At the front of a welding robot's wrist, a spindle runs in a ball bearing flush with the housing's face. This part keeps the bearing in and the dirt out.

1. The housing's face is 40 × 40 mm, with four M3 threads at ±15.5 mm.
2. The bearing's outer ring is 32 mm across. It may be touched only outside 28 mm.
3. A bought lip seal, 20 × 28 × 4 mm, runs on the spindle and must stay clear of the bearing.
4. The spindle's 50 mm flange turns 8 mm ahead of the housing's face, so nothing may stand up to it.
5. The bevel gear and the tool push outward with up to 350 N.
6. A mark on the side to the robot's left shows the spindle's zero, when a dot on the flange's rim is in line with it.

It meets spatter and grinding dust. 400 a year.

One 28 mm bore does two jobs. It is the seal's seat, and its edge overlaps the 32 mm ring by 2 mm all round and holds it. That saves a separate retaining ring. The overlap is 188 mm², so 350 N presses it with about 2 MPa, and each M3 screw bears 88 N.

The cap is 6 mm thick: 4 for the seal, 1 clear of the bearing and 1 in front. The turning flange is then 2 mm away. The screws are countersunk to keep that gap free.

Its outline follows the housing, 40 mm square, with 2 mm corners. It is milled from 6061 and painted black; at 400 a year a die would not pay. A 2 mm dot, 1 mm deep, in the middle of one edge is the zero mark. The cap would screw on four ways round, so it must be fitted with the dot to the robot's left.

CAD program (build123d, mm):

```python
"""Nose cap. z = 0 is the housing's face; z looks to the flange, and x to the robot's left."""

import math
from typing import NamedTuple
from build123d import *

LEAD_IN = 0.5
PITCH = {3: 0.5, 4: 0.7, 5: 0.8, 6: 1, 8: 1.25, 10: 1.5, 12: 1, 16: 1.5, 25: 1.5}  # M12, M16 and M25 are fine threads
CLEAR = {3: 3.4, 4: 4.5, 5: 5.5, 6: 6.6, 8: 9, 10: 11, 16: 18}
DRILL_POINT = 140


def grid(xs, ys):
    return [(x, y) for x in xs for y in ys]


def above(z):
    return Plane.XY.offset(z)


def ahead(x, z=0):
    return Plane((x, 0, z), (0, 1, 0), (1, 0, 0))


class Holes(NamedTuple):
    """Like holes, sunk from a plane that looks out of the piece. kind: drill, ream or tap. head: counterbore (d, depth). sink: countersink's diameter."""
    plane: Plane
    at: list
    d: float
    depth: float
    kind: str = "drill"
    head: tuple = ()
    sink: float = 0

    @property
    def pilot(self):
        """Diameter and depth of the drill that goes first."""
        if self.kind == "tap":
            return round(self.d - PITCH[self.d] + 0.01, 1), self.depth + 2 * PITCH[self.d]
        return (round(self.d) - 0.25, self.depth + 1) if self.kind == "ream" else (self.d, self.depth)

    def places(self, lift=0):
        return [self.plane.location * Pos(x, y, lift) for x, y in self.at]


def zero_mark(plane, at=((0, 0),), depth=1):
    """A dot that shows a joint's zero, when the dot on the joint's other part is in line with it."""
    return Holes(plane, at, 2, depth)


class Bore(NamedTuple):
    """A flat-bottomed round room, sunk from a plane that looks out of the piece. A fit has a lead-in. rough: the hole that is there before."""
    plane: Plane
    d: float
    depth: float
    fit: bool = True
    rough: float = 0

    def then(self, d, depth, fit=False):
        """The narrower bore that goes on from this one's floor."""
        return Bore(self.plane.offset(-self.depth), d, depth, fit, self.rough)


def spun(points):
    """The solid of revolution of an (r, z) outline."""
    with BuildPart() as solid:
        with BuildSketch(Plane.XZ):
            Polygon(*points, align=None)
        revolve(axis=Axis.Z)
    return solid.part


def outline(points):
    """A sketch through (x, y) or (x, y, corner radius)."""
    plain = [p[:2] for p in points]
    clockwise = sum(a[0] * b[1] - b[0] * a[1] for a, b in zip(plain, plain[1:] + plain[:1])) < 0
    with BuildSketch() as sketch:
        Polygon(*plain[::-1 if clockwise else 1], align=None)
        for x, y, radius in (p for p in points if len(p) == 3):
            fillet(sketch.vertices().sort_by_distance((x, y, 0))[0], radius)
    return sketch.sketch


def oblong(xs, ys, radius):
    return [(xs[0], ys[0], radius), (xs[1], ys[0], radius), (xs[1], ys[1], radius), (xs[0], ys[1], radius)]


def cut(*rooms):
    add(list(rooms), mode=Mode.SUBTRACT)


def bore(*groups):
    """Sinks named bores into the part that is being built."""
    for plane, d, depth, fit, _ in (each for group in groups for each in group.values()):
        mouth = [(d / 2, -LEAD_IN), (d / 2 + LEAD_IN, 0)] if fit else [(d / 2, 0)]
        cut(plane.location * spun([(0, -depth), (d / 2, -depth), *mouth, (0, 0)]))


def drill(*rows):
    """Sinks rows of holes into the part that is being built."""
    for row in rows:
        r, (d, deep) = row.d / 2, row.pilot
        points = [(0, -deep - d / 2 / math.tan(math.radians(DRILL_POINT / 2))), (d / 2, -deep)]
        points += [(d / 2, -row.depth), (r, -row.depth)] if d != row.d else []
        if row.head:
            points += [(r, -row.head[1]), (row.head[0] / 2, -row.head[1]), (row.head[0] / 2, 0)]
        else:
            points += [(r, r - row.sink / 2), (row.sink / 2, 0)] if row.sink else [(r, 0)]
        room = spun(points + [(0, 0)])
        cut(*[place * room for place in row.places()])


def plate(points, thickness, *rows):
    """A flat piece with its holes."""
    with BuildPart() as piece:
        extrude(outline(points), thickness)
        drill(*rows)
    return piece.part


TILT_HALF = 20
NOSE_X = 68
NOSE_TAPS = Holes(ahead(NOSE_X), grid((-15.5, 15.5), (-15.5, 15.5)), 3, 8, "tap")
NOSE_CAP_T = 6
NOSE_CAP_HOLES = Holes(above(NOSE_CAP_T), NOSE_TAPS.at, CLEAR[3], 7, sink=6.9)
NOSE_CAP = oblong((-TILT_HALF, TILT_HALF), (-TILT_HALF, TILT_HALF), 2)
NOSE_CAP_BORE = {"seat of the seal": Bore(above(NOSE_CAP_T), 28, NOSE_CAP_T + 0.3)}
NOSE_MARK = zero_mark(ahead(TILT_HALF, NOSE_CAP_T / 2))


def lift(frame, z):
    return frame * Pos(0, 0, z)


with BuildPart() as cap:
    add(plate(NOSE_CAP, NOSE_CAP_T, NOSE_CAP_HOLES, NOSE_MARK))
    bore(NOSE_CAP_BORE)

result = cap.part
```
